A drone moves a passive chain of two equal links, and this part spans each of them, with the hinges at its ends 845 mm apart and parallel. Each end enters a socket of 12.2 mm bore, whose floor is 40 mm from the hinge and whose mouth is at 66 mm. Parallel to the hinge, the socket has a reamed hole for a 3 mm dowel at 47 mm and a clear hole for an M3 bolt at 58 mm. Meeting a hinge stop bends it with 14 N m in the chain's plane, at right angles to those holes. The drone carries part of the weight, so grams count. Two are needed a year.

Weight and bending decide this one. A 12 mm tube of 7075 with a 0.8 mm wall has a section modulus of 74 mm³, so 14 N m gives 189 MPa, against about 500 at yield. It weighs 60 g.

It is sawn to 764 mm, which leaves 0.5 mm at each socket floor, and 0.2 mm on the diameter for epoxy. The holes lie 6.5 and 17.5 mm from each end. They run parallel to the hinge, so in-plane bending finds them at the neutral axis, where they cost little strength.

The dowel holes are 3.02 mm, a close slip fit, and set the angle between the two hinges. Both ends are therefore drilled and reamed in one jig. The 3.2 mm holes only pass the bolts.

CAD program (FreeCAD, mm):

```python
"""Link tube."""

import FreeCAD as App
import Part
from FreeCAD import Vector

LINK = 845  # hinge to hinge
CLEAR_M3 = 3.2
TUBE_D = 12
TUBE_WALL = 0.8
TUBE_END = 40.5
CROSS_BOLT, DOWEL = 58, 47  # from the hinge; the dowel, in reamed holes, clocks each end within 0.1 degree
DOWEL_D = 3
DOWEL_PLAY = 0.02

length = LINK - 2 * TUBE_END
base = Vector(0, 0, TUBE_END)
tube = Part.makeCylinder(TUBE_D / 2, length, base)
tube = tube.cut(Part.makeCylinder(TUBE_D / 2 - TUBE_WALL, length, base))

for near, d in ((DOWEL, DOWEL_D + DOWEL_PLAY), (CROSS_BOLT, CLEAR_M3)):
    for z in (near, LINK - near):
        tube = tube.cut(Part.makeCylinder(d / 2, 2 * TUBE_D, Vector(0, -TUBE_D, z), Vector(0, 1, 0)))

result = tube
Part.show(result)
```
